The ram of a press cylinder must not turn with its screw. This sliding key, carried by the ram's carrier, runs in a slot in the steel tube. Radii are from the ram's axis.

- Carrier: round-ended pocket 40 x 12 mm, floor at radius 38.5, rim at 43.5. Two M4 threads in the floor, 22 mm apart along the ram.
- Tube slot: 12 mm wide, walls from radius 43.6 to 49.8. A steel cover lies at 50.8.
- Torque: 23 N m at the peak thrust, from either side.
- Motion: 200 mm strokes at 125 mm/s.
- Grease comes from a needle, through the cover, onto the middle of the part. It must reach both slot walls.
- The tube must not wear; this part may, and is changed through the slot.
- Make 200 a year.

Since this part is meant to wear, it is phosphor bronze against the steel slot. It is milled from flat bar, with both flanks cut in one finishing pass so they stay parallel.

It is 11.9 mm wide, 0.1 mm under the slot, and 39.5 mm long with round ends to suit the pocket. At 11 mm high its top sits at radius 49.5, 1.3 mm below the cover. Each straight flank is 27.6 mm long and touches the wall over about 5.4 mm, 142 mm² after the grease hole. The torque gives 23 / 0.046 = 500 N, or 3.5 MPa.

Two counterbores, 8 mm wide and 4.5 mm deep, sink the M4 heads below the top. Between them a 6 mm funnel catches the grease. It leads to a 3 mm cross hole 7.5 mm above the base, at radius 46, which opens on both flanks where they rub.

The part in CadQuery (millimetres):

```python
"""Guide block. The wearing part of the guide. Its x runs along the ram and its z outward; z = 0 is its base, at radius 38.5 from the ram's axis."""

import cadquery as cq

CLEARANCE = {3: 3.4, 4: 4.5, 5: 5.5, 6: 6.6, 8: 9}  # ISO 273 medium
COUNTERBORE = {4: (8, 4.5), 6: (11, 6.5)}  # diameter and depth for ISO 4762 heads
EDGE = 0.5
GREASE_WAY = 3
SLOT_W = 12
BLOCK_L = 40
BLOCK_H = 11
BLOCK_PLAY = 0.1
BLOCK_SCREW = 4
BLOCK_SCREW_PITCH = 22
BLOCK_FUNNEL, BLOCK_FEED_Z = 6, 7.5  # a funnel on top leads grease to both flanks

head_d, head_depth = COUNTERBORE[BLOCK_SCREW]

block = (
    cq.Workplane("XY")
    .slot2D(BLOCK_L - EDGE, SLOT_W - BLOCK_PLAY)
    .extrude(BLOCK_H)
    .faces("|Z")
    .edges()
    .chamfer(EDGE)
    .faces(">Z")
    .workplane(origin=(0, 0, BLOCK_H))
    .cskHole(GREASE_WAY, BLOCK_FUNNEL, 90, depth=BLOCK_H - BLOCK_FEED_Z)
    .rarray(BLOCK_SCREW_PITCH, 1, 2, 1)
    .cboreHole(CLEARANCE[BLOCK_SCREW], head_d, head_depth)
)

feed = (
    cq.Workplane("XZ", origin=(0, 0, BLOCK_FEED_Z))
    .circle(GREASE_WAY / 2)
    .extrude(SLOT_W, both=True)
)

result = block.cut(feed)
```
